Guide the moving stem of a vacuum interrupter in its collar. Heights are from the collar's rim, 87 mm outside and 84 mm inside.

A fixed ring lies 19 to 21 mm down: 72 mm bore, twelve inward teeth 3.5 mm long, 5 mm wide at the root, 3.1 mm at the tip. A floor 26 mm down has a neck of 46.9 mm bore, then a bellows of 49 mm.

Closed, the stem's 40 mm journal runs from 85 mm below to 10 mm above. It has two opposite keyways, 12 mm wide, floors 33.2 mm apart, each in line with a tooth of the ring. It rises 20 ± 2 mm; a 45 mm shoulder at its foot must stop at 25 mm in handling.

Pass 60 N·m to the ring. The contact, 200 mm down, may wander 1 mm. The bellows must breathe. About 100 °C, in air; fitted from above without tools to the inside; 6,000 yearly.

Bearing, keys and snap hooks in one piece call for a moulding. Glass-filled PA6 stands 100 °C.

The sleeve reaches 60 mm down, where it meets the shoulder at 25 mm of travel. With a 14 mm boss on top it bears the journal over 70 mm. At 0.2 mm of play the contact wanders about 0.5 mm. The mould needs 0.6° of draft, so a broach sizes bore, lands and keys afterwards.

Four lands carry the journal below the rim. Two keys, 11.9 mm wide, take the torque at 12 MPa; each is split into two rails, and air passes between them.

An 83.9 mm plug centres the guide in the collar under an 87 mm lip. Twelve hooks, 2.5 mm thick, catch under the ring with 0.8 mm barbs and 0.3 mm to spare. Snapping in strains them by about 1 %. The gaps between them fit the ring's teeth. Six ribs brace the sleeve.

CAD program (build123d, mm):

```python
"""Guide."""

from math import radians, tan
from build123d import *

PLAY = 0.2  # at punched and moulded faces
EDGE = 0.5
COLLAR_D = 87
RING_SEAT_D = 84
RING_DEPTH = 21
RING_BORE = 72
TOOTH_W = 5
TOOTH_L = 3.5
TOOTH_PLAY = 0.3
KEYWAY_W, KEYWAY_AF = 12, 33.2
JOURNAL_D = 40
LIP_T, BOSS_D, BOSS_H = 1.5, 47, 14
SNUG, DRAFT = 0.1, 0.6  # play at plug and keys; draft
PLUG_H, SLEEVE_D, SLEEVE_BORE, SLEEVE_L = 2.5, 46.5, 40.6, 60
LANDS, LAND_W, RAIL_W = 4, 5, 3.5
KEY_W, KEY_AF = KEYWAY_W - SNUG, KEYWAY_AF + PLAY
HOOKS, HOOK_T, HOOK_L, HOOK_ROOT, BARB = 12, 2.5, 25, 4, 0.8
CATCH_DEPTH = RING_DEPTH + 0.3  # room for the barbs to click in under the ring
RIBS, RIB_T, RIB_R, RIB_H = 6, 2.5, 31, 12
ROOT_R, RIB_ROOT_R = HOOK_T / 2, RIB_T / 4  # in the inside corners
PLUG_D, SKIRT_D, GUIDE_BORE = RING_SEAT_D - SNUG, RING_BORE - PLAY, JOURNAL_D + PLAY
UP = (Align.CENTER, Align.CENTER, Align.MIN)
DOWN = (Align.CENTER, Align.CENTER, Align.MAX)
OUTWARD = (Align.MIN, Align.CENTER)


def level(piece, z):
    """The edges at one height."""
    return piece.edges().filter_by_position(Axis.Z, z - 0.01, z + 0.01)


def teeth(width):
    """Wedges round the retaining ring's bore; their flanks run the way that the hooks between them bend."""
    flank = 180 / HOOKS
    with BuildSketch(mode=Mode.PRIVATE) as wedges:
        with PolarLocations(RING_BORE / 2, HOOKS):
            Trapezoid(width + 2 * TOOTH_L * tan(radians(flank)), 2 * TOOTH_L, 90 - flank, rotation=90)
    return wedges.sketch


broached = True

arm, barb, lean = SKIRT_D / 2, RING_BORE / 2 + BARB, tan(radians(DRAFT))
wall = SLEEVE_BORE / 2 + lean * SLEEVE_L
with BuildPart() as guide:
    with BuildSketch(Plane.XZ):  # a skirt of hooks, which catch under the retaining ring
        Polygon((arm, -PLUG_H), (arm - HOOK_T, -PLUG_H), (arm - HOOK_T + EDGE, -HOOK_L), (arm - PLAY, -HOOK_L),
                (barb, -CATCH_DEPTH - 1), (barb, -CATCH_DEPTH), (arm, -CATCH_DEPTH), align=None)
    revolve(axis=Axis.Z)
    with BuildSketch(Plane.XY.offset(-HOOK_L)):
        add(teeth(TOOTH_W + TOOTH_PLAY))
    extrude(amount=HOOK_L - HOOK_ROOT, taper=DRAFT, mode=Mode.SUBTRACT)
    fillet(level(guide, -HOOK_ROOT).filter_by(GeomType.LINE), ROOT_R)
    with BuildSketch(Plane.XZ):  # the plug centres it in the collar
        Polygon((0, 0), (0, -PLUG_H), (arm, -PLUG_H), (PLUG_D / 2, EDGE - PLUG_H), (PLUG_D / 2, 0), align=None)
    revolve(axis=Axis.Z)
    Cylinder(COLLAR_D / 2, LIP_T, align=UP)
    Cone(BOSS_D / 2, BOSS_D / 2 - lean * BOSS_H, BOSS_H, align=UP)
    Cone(SLEEVE_D / 2 - lean * SLEEVE_L, SLEEVE_D / 2, SLEEVE_L, align=DOWN)
    fillet(level(guide, -PLUG_H) + level(guide, LIP_T).sort_by(SortBy.RADIUS)[:1], ROOT_R)
    with BuildSketch():  # ribs that brace the sleeve
        with PolarLocations(wall, RIBS, 180 / RIBS):
            Rectangle(RIB_R - wall, RIB_T, align=OUTWARD)
    extrude(amount=-RIB_H, taper=DRAFT)
    fillet(guide.edges(Select.NEW), RIB_ROOT_R)
    Cone(JOURNAL_D / 2 - lean * BOSS_H, JOURNAL_D / 2, BOSS_H, align=UP, mode=Mode.SUBTRACT)
    Cone(wall, SLEEVE_BORE / 2, SLEEVE_L, align=DOWN, mode=Mode.SUBTRACT)
    # Lands bear the journal, and two keys of two rails each keep twist off the bellows; air passes between the rails
    with BuildSketch(Plane.XY.offset(-SLEEVE_L)):
        with PolarLocations(JOURNAL_D / 2, LANDS, 180 / LANDS):
            Rectangle(wall - JOURNAL_D / 2 + EDGE, LAND_W, align=OUTWARD)
        with PolarLocations(KEYWAY_AF / 2, 2, 90), GridLocations(0, KEYWAY_W + SNUG - RAIL_W, 1, 2):
            Rectangle(wall - KEYWAY_AF / 2, RAIL_W, align=OUTWARD)
    extrude(amount=SLEEVE_L, taper=-DRAFT)
    if broached:  # takes the draft off bore, lands and keys
        with BuildSketch():
            Circle(GUIDE_BORE / 2)
            with PolarLocations(KEY_AF / 2, 2, 90):
                Rectangle(KEY_W, KEY_W, align=OUTWARD, mode=Mode.SUBTRACT)
        extrude(amount=SLEEVE_L, both=True, mode=Mode.SUBTRACT)

result = guide.part
```
